Design the piston for a small double-acting air cylinder that drives a clamp. The bore is 40 mm and honed, and the stroke is 55.3 mm at about one stroke a second. Air is oil-free, 6 bar at most, so the thrust is 754 N.

At the front it carries a 12 mm rod with an M6 thread in its end. An M6 x 16 countersunk screw comes through from the rear. Behind it, on the cylinder's floor, lies a rubber stop ring of 15 mm inside and 23.8 mm outside diameter; it stops the piston, and the screw's head must not strike it.

Between the cylinder's front cover and that ring there are 68.8 mm, so the piston may be up to 13.5 mm long. Use the stock double-lip seal 40 x 35 x 3 and the slit guide ring 37 x 40 x 3. We build 1,500 a year.

Thrust is only 754 N, so weight and easy turning matter more than strength, and 6061 does the job. The body is 39.6 mm in diameter. That leaves 0.2 mm all round, and the guide ring, not the aluminium, runs on the bore.

The length is 12 mm. From the front come the guide ring's groove, 3.15 mm wide on a 37 mm root, and the seal's groove, 3.3 mm wide on a 35 mm root, with 1.75 mm of land between them.

A socket 12 mm wide and 4 mm deep centres the rod, so the screw only has to clamp. The screw's hole joins the two air chambers, so rod end and screw are set in anaerobic compound, which seals the hole and locks the screw. Its countersink is 13.4 mm across and sits inside the stop ring's 15 mm hole; the flat rear face meets the rubber. Socket, outside and both grooves are turned in one chucking, which keeps rod, ring and seal on one axis. The back follows.

The part in build123d (millimetres):

```python
"""Piston. Z runs rearward from its front face."""

from math import radians, tan
from build123d import *

OUT = (0, 0, 1)
IN = (0, 0, -1)
LEAD = 0.3
ROD_D = 12
PISTON_D = 39.6
PISTON_L = 12
PISTON_SOCKET = 4
BAND_AT, BAND_W, BAND_ROOT, RING_AT, RING_W, RING_ROOT = 2, 3, 37, 6.9, 3.3, 35


def outline(corners, plane=Plane.XY):
    """A polygon; a corner (x, y, r) is rounded."""
    with BuildSketch(plane) as sketch:
        turn = sum(a[0] * b[1] - a[1] * b[0] for a, b in zip(corners, [*corners[1:], corners[0]]))
        Polygon(*[c[:2] for c in (corners if turn > 0 else corners[::-1])], align=None)
        for x, y, r in (c for c in corners if len(c) == 3):
            fillet(sketch.vertices().sort_by_distance((x, y, 0))[0], r)
    return sketch.sketch


def window(x0, x1, y0, y1, r=0, plane=Plane.XY):
    return outline([(x, y, r) if r else (x, y) for x, y in ((x0, y0), (x1, y0), (x1, y1), (x0, y1))], plane)


def half_section(points):
    """(radius, z) corners of a round piece."""
    return outline(points, Plane.XZ)


def ring_section(bore, outside, length, edge=0):
    a, b = bore / 2, outside / 2
    if not edge:
        return half_section([(a, 0), (b, 0), (b, length), (a, length)])
    return half_section([(a, 0), (b - edge, 0), (b, edge), (b, length - edge), (b - edge, length), (a, length)])


def lead_in(at, along, d, size=LEAD, angle=45):
    """Chamfers the mouth of a bore."""
    with Locations(Plane(at, z_dir=along)):
        Cone(d / 2 + size * tan(radians(angle)), d / 2, size, align=(Align.CENTER, Align.CENTER, Align.MIN), mode=Mode.SUBTRACT)


STANDING = (Align.CENTER, Align.CENTER, Align.MIN)


def groove_section(root, z, width):
    return window(root / 2, root / 2 + 5, z, z + width, plane=Plane.XZ)


with BuildPart() as piston:
    revolve(ring_section(6.6, PISTON_D, PISTON_L, 0.5), Axis.Z)
    revolve(groove_section(BAND_ROOT, BAND_AT, BAND_W + 0.15), Axis.Z, mode=Mode.SUBTRACT)
    revolve(groove_section(RING_ROOT, RING_AT, RING_W), Axis.Z, mode=Mode.SUBTRACT)
    Cylinder(ROD_D / 2, PISTON_SOCKET, align=STANDING, mode=Mode.SUBTRACT)
    lead_in((0, 0, 0), OUT, ROD_D)
    lead_in((0, 0, PISTON_L), IN, 6.6, (2.24 * 6 - 6.6) / 2)  # ISO 10642 M6

result = piston.part
```
